Near the floor, a ring of four members keeps a table's legs from spreading when it is dragged or kicked. You have the short member; it carries none of the table's weight.

Take mid-length and the screw line as datum. It is bolted flat against the inner faces of two legs with M6 screws and nuts, through leg holes 484 apart. The two long members cross its ends. Each is a 25 x 25 x 3 angle, with a level flange whose underside is 13 above the screw line. That flange covers 237 to 262 from mid-length. The angle's upright flange has its inner face at 259, with a root radius of 3.5 below the level flange. The members are joined where they lap. Indoor workshop, 6,000 a year.

Stock angle does this with no press tool: 25 x 25 x 3 in S235, sawn to 508 and drilled in a jig. One flange stands against the legs, and the other lies level under the long members.

The length comes from the root radius. The ends stop at 254, which is 5 short of the upright flange and 1.5 clear of the radius, so the flanges lie flat on each other. That leaves a lap of 17 to weld.

Two 7 mm holes, 484 apart, pass the M6 screws with room for error in the welded ring. They lie 13 below the top face, so an M6 nut clears the angle's own root. The finished ring is powder coated.

The model, in FreeCAD:

```python
"""Short brace, drawn lying on the flange that is bolted to the legs.

x runs from mid-length, y down from the top face and z inward from the legs; the screw line is at y = 13.
"""

import FreeCAD as App
import Part
from FreeCAD import Vector

STAND_W = 528
LEG_T = 2
SCREW_HOLE = 7
SCREW_IN = 22
BRACE_W, BRACE_T, BRACE_HOLE_DROP = 25, 3, 16
BRACE_CLEAR = 5  # the short braces end clear of the R3.5 root of the long ones
INSIDE_W = STAND_W - 2 * LEG_T
BRACE_SHORT = INSIDE_W - 2 * (BRACE_T + BRACE_CLEAR)
length = BRACE_SHORT
hole_span = STAND_W - 2 * SCREW_IN
hole_height = BRACE_HOLE_DROP - BRACE_T

corner = Vector(-length / 2, 0, 0)
angle = Part.makeBox(length, BRACE_W, BRACE_T, corner)
angle = angle.fuse(Part.makeBox(length, BRACE_T, BRACE_W, corner)).removeSplitter()
for x in (-hole_span / 2, hole_span / 2):
    hole = Part.makeCylinder(SCREW_HOLE / 2, BRACE_T + 2, Vector(x, hole_height, -1))
    angle = angle.cut(hole)

result = angle
Part.show(result)
```
